Everything that steers the boat bolts to this shelf, so it must hold servo and rudder in line. Datum: the middle of the shelf; y runs aft and x to port.

The rudder's tube, 36 mm outside, passes upright at y = 80, and its flange has three M6 screws on a 62 mm circle. The servo's body, 50 x 100 mm, hangs through at y = -85, on four M6 screws spaced 30 x 132. Two posts that stop the tiller take M6 screws at x = 27.6, y = 26.7 and 133.3. Two 9 mm supports stand at x = ±110, each with tongues 60 mm long and 11 high at y = ±110.

The rudder pushes the tube sideways with up to 440 N. The servo's peak is 20 N m, which puts about 370 N on a post, 30 mm above the shelf. Salt air, 30 a year.

A post hit with 370 N at 30 mm tips with 11 N m, and any tilt of the shelf shows up as slack in the steering. Stiffness therefore sets the thickness. I use 12 mm sealed plywood, which is 2.4 times as stiff in bending as 9 mm.

The outline is 270 x 340 mm with 20 mm corners. That leaves 20 mm of wood outside the mortises. These are 9.2 x 74 mm, longer than the tongues so that the cutter's round corners stay clear of them.

The tube's hole is 36.5 mm, and the servo's window 52 x 102, 1 mm clear all round. Nine 7.5 mm holes take M6 tee nuts from below, so servo, tube flange and posts are all screwed down from above. Routing every hole in one setting fixes the distance between servo and rudder, on which their linkage depends.

The part in CadQuery (millimetres):

```python
"""Steering shelf."""

import math
import cadquery as cq

PLY = 9
MID_PLY = 12
CUTTER_R = 3.5
TEE_D = 7.5  # barrel of an M6 tee nut
STRINGER_X, TENON = 110, 60
STEER_Y = 3170
STEER = (270, 340)
RUDDER_Y = 3250
SERVO_Y = 3100
HARD_OVER = 38
TUBE_D = 36
TUBE_PCD = 62
TILLER_W = 20
STOP_R = 60
STOP_D = 30
STOP_TURN = HARD_OVER + math.degrees(math.asin((TILLER_W + STOP_D) / 2 / STOP_R))
SERVO, SERVO_OFFSET, SERVO_HOLES = (50, 100, 80), -15, (30, 132)


def sin(a):
    return math.sin(math.radians(a))


def cos(a):
    return math.cos(math.radians(a))


def grid(size, x=0, y=0):
    """The corners of a rectangle about x, y."""
    return [(x + i * size[0] / 2, y + j * size[1] / 2) for i, j in ((-1, -1), (1, -1), (1, 1), (-1, 1))]


def ring(pcd, count, first=0, x=0, y=0):
    return [(x + pcd / 2 * cos(first + 360 * k / count), y + pcd / 2 * sin(first + 360 * k / count)) for k in range(count)]


TENON_PITCH, MORTISE = 220, (PLY + 0.2, TENON + 4 * CUTTER_R)
TUBE_BOLTS = ring(TUBE_PCD, 3)
STOPS = [(STOP_R * cos(STOP_TURN), s * STOP_R * sin(STOP_TURN)) for s in (1, -1)]
SERVO_BOLTS = grid(SERVO_HOLES, 0, SERVO_OFFSET)
STEER_TEES = [*((x, y + RUDDER_Y - STEER_Y) for x, y in TUBE_BOLTS + STOPS), *((x, y + SERVO_Y - STEER_Y) for x, y in SERVO_BOLTS)]
size = STEER
thickness = MID_PLY
radius = 20
holes = [(TEE_D, STEER_TEES), (TUBE_D + 0.5, [(0, RUDDER_Y - STEER_Y)])]
slots = [(MORTISE, grid((2 * STRINGER_X, TENON_PITCH))), ((SERVO[0] + 2, SERVO[1] + 2), [(0, SERVO_Y + SERVO_OFFSET - STEER_Y)])]

part = cq.Workplane("XY").rect(*size).extrude(thickness).edges("|Z").fillet(radius)
for d, places in holes:
    part = part.faces(">Z").workplane(origin=(0, 0, 0)).pushPoints(places).hole(d)
for window, places in slots:
    part = part.cut(
        cq.Workplane("XY").pushPoints(places).rect(*window).extrude(thickness).edges("|Z").fillet(CUTTER_R)
    )

result = part
```
